Control boxes hang on the outside of a wire-mesh fence, on a steel plate. Two of these parts, one near each side of the plate, hold it from behind the mesh.

1. The plate is 350 mm wide, 250 mm high and 8 mm thick. It has holes for M6 screws at (±160, ±105) from its middle. The screws are 20 mm long and are turned from the outside.
2. The mesh is 6 mm thick: upright 3 mm wires with 20 mm between them at most, and level ones every 100 mm.
3. Plate and boxes weigh up to 8 kg. People press the buttons with up to 150 N.
4. No screw end may stand out inside the fence.
5. Dry indoor use; 80 a year.

Nobody can hold a nut behind the fence while turning the screw in front, so this part has to be the nut. It is a flat strip with two tapped M6 holes, 210 mm apart.

The thickness follows from the screw: 8 mm of plate and 6 mm of mesh leave 6 mm of a 20 mm screw. A 6 mm strip uses all of it, one diameter of thread, and the screw ends flush.

The upright wires are no more than 23 mm apart, so a strip 40 mm wide always lies on at least one and cannot slip through a slot. It is 250 mm long, as high as the plate, and grips the mesh over the same height.

It is laser cut from S235, tapped, and zinc plated against rust.

The part in build123d (millimetres):

```python
"""Mesh clamp. Two of them pinch the mesh against the box plate."""

from build123d import *

UP = (0, 0, 1)
EAST = (1, 0, 0)
BACK = (0, 1, 0)
UNDER = (Align.CENTER, Align.CENTER, Align.MAX)
BOTH = (-1, 1)
BOX_PLATE = (350, 250, 8)
BOX_PLATE_SCREWS = (320, 210)
MESH_CLAMP_W = 40
MESH_CLAMP_T = 6


def at(x, y, z, out=UP):
    """A place on a face: its z points out of the metal."""
    return Location(Plane((x, y, z), x_dir=BACK if abs(out[0]) > 0.9 else EAST, z_dir=out))


def bore(places, d, depth):
    with Locations(*places):
        Cylinder(d / 2, depth, align=UNDER, mode=Mode.SUBTRACT)


def plate(w, h, t, radius=3):
    with BuildPart() as piece:
        with BuildSketch():
            RectangleRounded(w, h, radius)
        extrude(amount=t)
    return piece.part


with BuildPart() as strip:
    add(plate(MESH_CLAMP_W, BOX_PLATE[1], MESH_CLAMP_T))
    bore([at(0, s * BOX_PLATE_SCREWS[1] / 2, MESH_CLAMP_T) for s in BOTH], 6, MESH_CLAMP_T)

result = strip.part
```
